The last wheel of a robot arm's gear turns the arm's shaft and also ends its travel between two buffers. From the shaft's shoulder as z 0, it has a 22.035 mm seat with a 6 × 6 × 20 mm key; a 17-tooth pinion of module 1.25, 25° pressure angle, shifted out by 0.3 module, runs on 53.125 mm centres from z −1 to 34 and is to be geared 4 to 1; the buffers fill radii 28 to 45 mm from z −33 to −3, with faces 176° apart whose middle, at mid travel, lies 41.4° anticlockwise of the key seen from behind; and behind the wheel a bearing boss 64.5 mm across reaches in to z 26, the cover round it to z 34 in a groove 88.5 mm across, and outside that to z 26 again, save for a 37 mm bore round the pinion's axis. The arm must swing 147° and stay 0.5° clear of the buffers at each end, with 188 Nm at peak and a mean 7.5 kN on a buffer after an overrun, all in oil, for 900 wheels a year.

Four to one on 17 teeth gives 68. At 188 Nm they carry 188/0.0425 = 4.4 kN, so tooth width is worth fighting for. The hub can only be 24 mm long before it nears the bearing boss, but the rim runs on round the boss to 33 mm. Its 70 mm bore clears the boss by 2.75 mm, and 5.5 mm of rim stays under the teeth.

The stop is a vane in one piece with the wheel. It spans 176 − 147 − 2 × 0.5 = 28°, reaches from 28 mm radius to the tooth tips, and stands 32 mm forward. Next to the teeth it is necked to 81 mm diameter, just under their roots, so the hob can run out.

The material is 16MnCr5, hobbed, case-hardened and ground. The 22 mm bore presses on with 0.035 mm of interference, and the key backs the fit. Five 13 mm holes lighten the web.

The model, in CadQuery:

```python
"""Output wheel. Z runs backward along the shaft, whose shoulder lies at z 90; the key lies on +X."""

import math
import cadquery as cq

ARM = 350
ARM_RANGE = (-45, 102)
LEAD_IN = 0.5
MODULE_2 = 1.25
WHEEL_2 = 68
TRAIN_ANGLE = 66
PRESSURE_ANGLE, SHIFT = 25, 0.3  # the pinions' profiles are shifted out by this share of a module, and the wheels' in
BACKLASH_2 = 0.008
WHEEL_2_D = MODULE_2 * (WHEEL_2 + 2 - 2 * SHIFT)
WHEEL_2_Z = (90, 114)
RIM_2_Z = (WHEEL_2_Z[0], 123)
RIM_2_BORE = 70
RIM_FILLET = 1
TOOTH_CHAMFER = 1
WHEEL_2_BORE = 22
WHEEL_2_HOLES = (27, 13)
KEY = (6, 6, 20)
KEYWAY_TO = 13.8
VANE_R, VANE_Z, VANE_ANGLE, VANE_FILLET, HOB_RELIEF = 28, 58, 28, 2, (81, 12.5)  # relief: diameter, width
BALL_DROP = 24
ARM_TILT = math.degrees(math.asin(BALL_DROP / ARM))


def polar(radius, angle):
    return radius * math.cos(math.radians(angle)), radius * math.sin(math.radians(angle))


def circle_of(radius, count, start=0):
    return [polar(radius, start + 360 * k / count) for k in range(count)]


def slope(angle):
    return math.tan(math.radians(angle))


VANE_AT = TRAIN_ANGLE - sum(ARM_RANGE) / 2 + ARM_TILT


def turned(profile, angle=360):
    """A turned piece from the (diameter, z) points of its half section."""
    points = [(d / 2, z) for d, z in profile]
    return cq.Workplane("XZ").polyline(points).close().revolve(angle, (0, 0, 0), (0, 1, 0))


def flank(module, count, tip_d, backlash, steps):
    """(radius, angle from the tooth's middle) along an involute flank, from the bottom of its working depth to the tip; the tooth is thinned by half of its mesh's backlash."""
    pitch_r, tip_r = module * count / 2, tip_d / 2
    base_r = pitch_r * math.cos(math.radians(PRESSURE_ANGLE))
    thick = (math.pi * module - backlash) / 2 + 2 * (tip_r - module - pitch_r) * slope(PRESSURE_ANGLE)
    start = thick / (2 * pitch_r) + slope(PRESSURE_ANGLE) - math.radians(PRESSURE_ANGLE)
    low, high = (math.tan(math.acos(base_r / r)) for r in (tip_r - 2 * module, tip_r))
    rolls = [low + (high - low) * k / steps for k in range(steps + 1)]
    return [(base_r * math.hypot(1, roll), math.degrees(start - roll + math.atan(roll))) for roll in rolls]


def teeth(module, count, tip_d, backlash, z):
    """Outline of involute spur teeth; one lies on +X."""
    points, root_r = flank(module, count, tip_d, backlash, 8), tip_d / 2 - 2.25 * module
    root = (root_r, points[0][1])

    def on(point, side, k):
        return polar(point[0], 360 * k / count + side * point[1])

    outline = cq.Workplane("XY", origin=(0, 0, z)).moveTo(*on(root, -1, 0))
    for k in range(count):
        outline = (
            outline.lineTo(*on(points[0], -1, k))
            .spline([on(point, -1, k) for point in points[1:]], includeCurrent=True)
            .threePointArc(on(points[-1], 0, k), on(points[-1], 1, k))
            .spline([on(point, 1, k) for point in points[-2::-1]], includeCurrent=True)
            .lineTo(*on(root, 1, k))
        )
        if k < count - 1:
            outline = outline.lineTo(*on(root, -1, k + 1))
    return outline.close()


def tooth_ends(tip_d, z):
    """What the chamfer takes off the rear ends of the teeth."""
    return turned([(tip_d - 2 * TOOTH_CHAMFER, z), (tip_d + 2 * TOOTH_CHAMFER, z - 2 * TOOTH_CHAMFER), (tip_d + 2 * TOOTH_CHAMFER, z)])


WHEEL_2_EYES = circle_of(WHEEL_2_HOLES[0], 6, VANE_AT)[1:]
VANE_STEP = WHEEL_2_Z[0] - HOB_RELIEF[1]
VANE = [(2 * VANE_R, VANE_Z), (WHEEL_2_D, VANE_Z), (WHEEL_2_D, VANE_STEP), (HOB_RELIEF[0], VANE_STEP), (HOB_RELIEF[0], WHEEL_2_Z[0]), (2 * VANE_R, WHEEL_2_Z[0])]

wide = WHEEL_2_Z[1] - WHEEL_2_Z[0]
vane = turned(VANE, VANE_ANGLE).rotate((0, 0, 0), (0, 0, 1), VANE_AT - VANE_ANGLE / 2)
recess = (
    cq.Workplane("XY", origin=(0, 0, WHEEL_2_Z[1]))
    .circle(RIM_2_BORE / 2)
    .extrude(RIM_2_Z[1] - WHEEL_2_Z[1])
    .faces("<Z")
    .edges()
    .fillet(RIM_FILLET)
)
keyway = cq.Workplane("XY", origin=(0, 0, WHEEL_2_Z[0])).box(KEYWAY_TO, KEY[0], wide, centered=(False, True, False))

wheel = teeth(MODULE_2, WHEEL_2, WHEEL_2_D, BACKLASH_2, RIM_2_Z[0]).extrude(RIM_2_Z[1] - RIM_2_Z[0]).union(vane)

# the vane's two sides, where they meet the wheel
wheel = (
    wheel.edges("%LINE")
    .filter(lambda e: abs(e.Center().z - WHEEL_2_Z[0]) < 0.01)
    .sort(lambda e: e.Length())[-2:]
    .fillet(VANE_FILLET)
)
wheel = wheel.cut(recess).cut(tooth_ends(WHEEL_2_D, RIM_2_Z[1]))

# The bore has a chamfer at its upper end. Here that is the rear; the shaft enters from the front, led by the chamfer on its own seat.
wheel = (
    wheel.copyWorkplane(cq.Workplane("XY", origin=(0, 0, WHEEL_2_Z[1])))
    .pushPoints([(0, 0)])
    .cskHole(WHEEL_2_BORE, WHEEL_2_BORE + 2 * LEAD_IN, 90)
    .pushPoints(WHEEL_2_EYES)
    .hole(WHEEL_2_HOLES[1])
)

result = wheel.cut(keyway)
```
